Parcels enter a delivery rover over a small deck at the front, above its computer and battery. Design that deck. Datum: the rover's centre, x forward; sizes in mm.

- The deck rests on four M4 posts at x = 82 and 184, y = ±108. It must come off for service.
- Its top is to be level with a sill 6 above the posts.
- Behind it, a bulkhead's face is at x = 62. The side walls' inner faces are at y = ±122. In front, the cover's inner face is at x = 200.5.
- Two brackets inside the cover, 6 thick at y = ±88, dip 5 below the deck's top and reach back to x = 187. They swing up with the cover.
- Two 3 mm cords (45 N at most) that stop the cover are anchored at x = 166, y = ±108, with 8 mm knots underneath.
- A 3 kg parcel slides across it.
- Two decks are made a year, for dry use.

The sill height leaves 6 mm above the posts, so the deck is 6 mm plywood, laser-cut. With the parcel's 30 N at mid-span between posts 216 mm apart, the moment is 30 × 216 / 4 = 1,620 N mm. Over the 135 mm length that is 1,620 / (135 × 6² / 6) = 2 MPa.

The deck is screwed, not glued, and has 1 mm of clearance to the bulkhead and to each wall, so it lifts freely once its four screws are out. The cords still tie it to the cover: undo their knots underneath to take it away, and hold the cover, which then has no stop. Its front edge stops 2.5 mm short of the cover.

Two notches, 10 mm wide and 14 mm deep, let the cover's brackets dip below the surface with 2 mm to spare on each side. Without them the cover would not shut.

The cord holes are 4.5 mm: the 3 mm cord passes, and its 8 mm knot does not. They lie 18 mm from the front posts, so a cord's 45 N bends the deck little.

The part in build123d (millimetres):

```python
"""Front deck."""

from build123d import *

def both_sides(points):
    return [(x, side * y) for x, y in points for side in SIDES]


SIDES = (-1, 1)  # right, left
PLY = 8  # of the side walls and the bulkhead; the deck's own sheet is THIN_PLY
THIN_PLY = 6
CLEAR = {2.5: 2.9, 3: 3.4, 4: 4.5}  # clearance hole by screw
BODY_L = 400
BODY_W = 260
FRONT = BODY_L / 2
INNER_W = BODY_W - 2 * PLY
BULKHEAD_X = 58
BULKHEAD_FACE = BULKHEAD_X + PLY / 2
DECK_GAP = 1
DECK_FIXINGS = both_sides([(82, 108), (184, 108)])
GUSSET_NOTCH = (14, 10)
GUSSET_Y = 88
CORD_HOLE = 4.5
CORD_AT = (166, 108)

back, front = BULKHEAD_FACE + DECK_GAP, FRONT - 2 * DECK_GAP
with BuildPart() as deck:
    with BuildSketch():
        with Locations(((back + front) / 2, 0)):
            RectangleRounded(front - back, INNER_W - 2 * DECK_GAP, 2)
        with Locations(*both_sides([(front, GUSSET_Y)])):
            Rectangle(2 * GUSSET_NOTCH[0], GUSSET_NOTCH[1], mode=Mode.SUBTRACT)
    extrude(amount=THIN_PLY)
    with Locations(*DECK_FIXINGS):
        Hole(CLEAR[4] / 2)
    with Locations(*both_sides([CORD_AT])):
        Hole(CORD_HOLE / 2)

result = deck.part
```
